A screw drive bends a robot finger by moving this piece up and down; it turns the screw's rotation into a straight push and pull.

Datum: the axis of the link pin at its upper end, z upward.

- Runs on an M4 × 0.7 stainless screw. The screw's tip lies at z = −22.6 with the piece fully out and at −6.7 fully in; the screw's collar is then at z = −30.1.
- Slides 15.8 mm in a reamed aluminium bore of 7.02 mm. Fully in, the pin end is inside the bore too.
- Drives a link with an eye 2.4 mm thick and 4.2 mm across, on a 2.5 mm hardened dowel. The link swings 22° one way and 19° the other.
- Force 140 N both ways, 160 N peak, over 250,000 strokes.
- The thread must take fresh grease without dismantling.
- 600 a year.

The piece is nut, slider and fork in one, running on stainless steel and in aluminium. Phosphor bronze suits both contacts. It is turned to 6.97 mm, which leaves 0.05 mm in the bore, and the slot is milled afterwards.

The length below the pin is 27.5 mm. Fully out, 4.9 mm of thread still holds the screw. Less the screw's chamfer that is about six turns, and 140 N / 26 mm² gives 5 MPa on the flanks. Fully in, the end stays 2.6 mm off the collar.

The thread is blind, 22.1 mm deep, so the screw's tip stops 1.3 mm short of its end. The tap drill's hole has a flat bottom and leaves a 1.3 mm floor under the slot, 0.9 mm where the grease hole cuts into it.

The slot is 2.5 mm wide for the 2.4 mm eye, between solid prongs of 2.2 mm that hold the pressed dowel. A 1.6 mm hole just under the slot lets grease into the thread.

The model, in build123d:

```python
"""Push rod."""

import math
from build123d import *

PRESS = 0.02
RUN = 0.03
PIN_D = 2.5  # hardened ISO 8734 dowels, m6, pressed into holes reamed under size
PITCH = {1.6: 0.35, 2: 0.4, 2.5: 0.45, 3: 0.5, 4: 0.7, 8: 1, 10: 0.5, 11: 0.5}
DRIVE_EYE_W = 2.4
ROD_D = 7
ROD_TOP = 3
ROD_L = 27.5
ROD_THREAD = 22.1
ROD_VENT = -4.4
SCREW_M = 4
LOW = (Align.CENTER, Align.CENTER, Align.MIN)
X, Y, Z = Vector(1, 0, 0), Vector(0, 1, 0), Vector(0, 0, 1)


def belt(circles):
    """A face whose outline runs anticlockwise round circles (x, y, radius), like a belt; a negative radius is a hollow."""
    runs = []
    for (x0, y0, r0), (x1, y1, r1) in zip(circles, circles[1:] + circles[:1]):
        way = math.atan2(y1 - y0, x1 - x0) + math.asin((r0 - r1) / math.hypot(x1 - x0, y1 - y0))
        out = Vector(math.sin(way), -math.cos(way))
        runs.append((Vector(x0, y0) + out * r0, Vector(x1, y1) + out * r1))
    edges = []
    for (a, b), (c, _) in zip(runs, runs[1:] + runs[:1]):
        edges.append(Edge.make_line(a, b))
        if (c - b).length > 1e-6:
            edges.append(Edge.make_tangent_arc(b, b - a, c))
    return Face(Wire(edges))


def rounded(corners):
    """A face from anticlockwise corners (x, y, radius)."""
    circles = []
    for a, (x, y, r), b in zip(corners[-1:] + corners, corners, corners[1:] + corners[:1]):
        back, on = (Vector(*a[:2]) - Vector(x, y)).normalized(), (Vector(*b[:2]) - Vector(x, y)).normalized()
        centre = Vector(x, y) + (back + on).normalized() * (r / math.sin(math.radians(back.get_angle(on)) / 2))
        circles.append((centre.X, centre.Y, math.copysign(r, on.cross(back).Z)))
    return belt(circles)


def patch(x, y, r=0):
    """A rectangle from x[0] to x[1] and y[0] to y[1]."""
    return rounded([(x[0], y[0], r), (x[1], y[0], r), (x[1], y[1], r), (x[0], y[1], r)])


def across(face, x0, x1, mode=Mode.ADD):
    """A side view (y, z), drawn out from x0 to x1."""
    extrude(Plane.YZ.offset(x0) * face, x1 - x0, dir=X, mode=mode)


def spun(profile, mode=Mode.ADD):
    """A half section (radius, z), turned about z."""
    revolve(Plane.XZ * Face(Wire.make_polygon(profile)), Axis.Z, mode=mode)


def hole(at, way, d, depth, mouth=0, point=False):
    """A hole from `at` along `way`. mouth: the diameter of a 90 degree countersink; point: it ends in the drill's cone."""
    with Locations(Plane(at, z_dir=way)):
        Cylinder(d / 2, depth, align=LOW, mode=Mode.SUBTRACT)
        if mouth:
            Cone(mouth / 2, d / 2, (mouth - d) / 2, align=LOW, mode=Mode.SUBTRACT)
        if point:
            with Locations((0, 0, depth)):
                Cone(d / 2, 0, 0.3 * d, align=LOW, mode=Mode.SUBTRACT)


def tapped(at, way, m, depth, point=True):
    """A blind thread, with the tap drill two pitches deeper."""
    hole(at, way, m, depth)
    hole(at, way, m - PITCH[m], depth + 2 * PITCH[m], point=point)


r = (ROD_D - RUN) / 2
with BuildPart() as rod:
    spun([(0, -ROD_L), (r - 0.3, -ROD_L), (r, 0.3 - ROD_L), (r, ROD_TOP - 0.8), (r - 0.8, ROD_TOP), (0, ROD_TOP)])
    tapped((0, 0, -ROD_L), Z, SCREW_M, ROD_THREAD, point=False)  # blind and flat-bottomed, so that the pin sits in solid prongs on a whole floor
    across(patch((-5, 5), (-2.7, 5)), -DRIVE_EYE_W / 2 - 0.05, DRIVE_EYE_W / 2 + 0.05, Mode.SUBTRACT)
    hole((r, 0, 0), -X, PIN_D - PRESS, ROD_D)
    hole((0, -r, ROD_VENT), Y, 1.6, r)  # the thread is greased here, with the finger open and the hand shut up

result = rod.part
```
